Ten of these a year. Each holds one drive of a two-wheeled rover and ties its upper and lower plates together.

Datum: the axle line, and the gearbox's mounting face, with outboard positive.
- Gearbox: 25 mm diameter, 21 mm long, inboard of the face. Its boss is 7 mm in diameter and stands out 2.5 mm. Two M3 threads are 17 mm apart on a fore-and-aft line through the axle.
- A wheel bearing housing sits outboard, on the same two screws. Its 10 mm spigot, 1.8 mm long, points inboard round the boss.
- Upper plate: underside 13 mm above the axle. Lower plate: top 28 mm below it. Both are fixed by M3 screws from outside, 12 mm inboard of the face and 18 mm fore and aft of the axle.
- Stay within 40 mm of the axle, since the tyres crush on landing.
- Landing: 430 N upward at the wheel, 21.5 mm outboard of the face, or 970 N inward along the axle. Motor torque: 0.5 N m.

Two plates 41 mm apart and a motor face between them suggest a channel: the web takes the motor, the flanges take the plates. I cut it from 2 mm 5052-H32, which folds at a 2 mm inside radius, and it needs only two bends.

The 430 N tries to tip the web. The flanges resist as a couple over the full height. The lever runs from the wheel's load to the plates' screws, 21.5 + 12 = 33.5 mm, which gives 430 × 33.5 / 41, about 350 N at each plate. A width of 52 mm puts material round the screws at ±18 mm and keeps the lower corners 38 mm from the axle.

The gearbox reaches 12.5 mm up, but the upper flange's inner face is at 11 mm. So that flange has a 20 mm gap in its middle, cut 5 mm down into the web, past the bend.

The web has a 10.3 mm hole for the spigot and two 3.4 mm holes. The flange holes are 4.2 mm, for clinch nuts, because nobody can hold a loose nut beside the motor.

The model, in CadQuery:

```python
"""Motor bracket. A channel: the gearbox sits inside its web, and its flanges carry the two plates. x points down."""

import cadquery as cq

M3_CLEAR = 3.4
CLINCH_HOLE = 4.2                   # M3 self-clinching nut
SPIGOT_D = 10
FACE_HOLES = 17
MOTOR_X = 62                        # the gearbox faces, either side of the middle
FRAME_Z = 13
INSIDE_R = 2
BRACKET_T, BRACKET_R, BRACKET_W, BRACKET_H, BRACKET_LEG = 2, 2, 52, 41, 20
SPIGOT_HOLE = SPIGOT_D + 0.3
RELIEF_W, RELIEF_DEPTH, RELIEF_R = 20, 5, 1     # the upper flange's gap for the gearbox
BRACKET_SCREW_X, BRACKET_SCREW_Y = 50, 18
LOWER_TOP = FRAME_Z - BRACKET_H

top, bottom, tip = -FRAME_Z, -LOWER_TOP, BRACKET_T - BRACKET_LEG

inside = (
    cq.Workplane("XZ")
    .center((top + bottom) / 2, tip)
    .rect(BRACKET_H - 2 * BRACKET_T, -2 * tip)
    .extrude(BRACKET_W / 2, both=True)
    .edges("|Y")
    .fillet(BRACKET_R)
)
relief = (
    cq.Workplane("XY", origin=(top, 0, BRACKET_T))
    .rect(2 * RELIEF_DEPTH, RELIEF_W)
    .extrude(-BRACKET_LEG)
    .edges("|Z")
    .fillet(RELIEF_R)
)
clinch_holes = (
    cq.Workplane("YZ")
    .pushPoints([(y, BRACKET_SCREW_X - MOTOR_X) for y in (-BRACKET_SCREW_Y, BRACKET_SCREW_Y)])
    .circle(CLINCH_HOLE / 2)
    .extrude(BRACKET_H, both=True)
)

bracket = (
    cq.Workplane("XZ")
    .moveTo((top + bottom) / 2, tip + BRACKET_LEG / 2)
    .rect(BRACKET_H, BRACKET_LEG)
    .extrude(BRACKET_W / 2, both=True)
    .edges("|Y and >Z")
    .fillet(BRACKET_R + BRACKET_T)
    .cut(inside)
    .edges("|X and <Z")
    .fillet(INSIDE_R)
    .cut(relief)
    .faces(">Z")
    .workplane(origin=(0, 0, 0))
    .hole(SPIGOT_HOLE)
    .pushPoints([(0, -FACE_HOLES / 2), (0, FACE_HOLES / 2)])
    .hole(M3_CLEAR)
    .cut(clinch_holes)
)

result = bracket
```
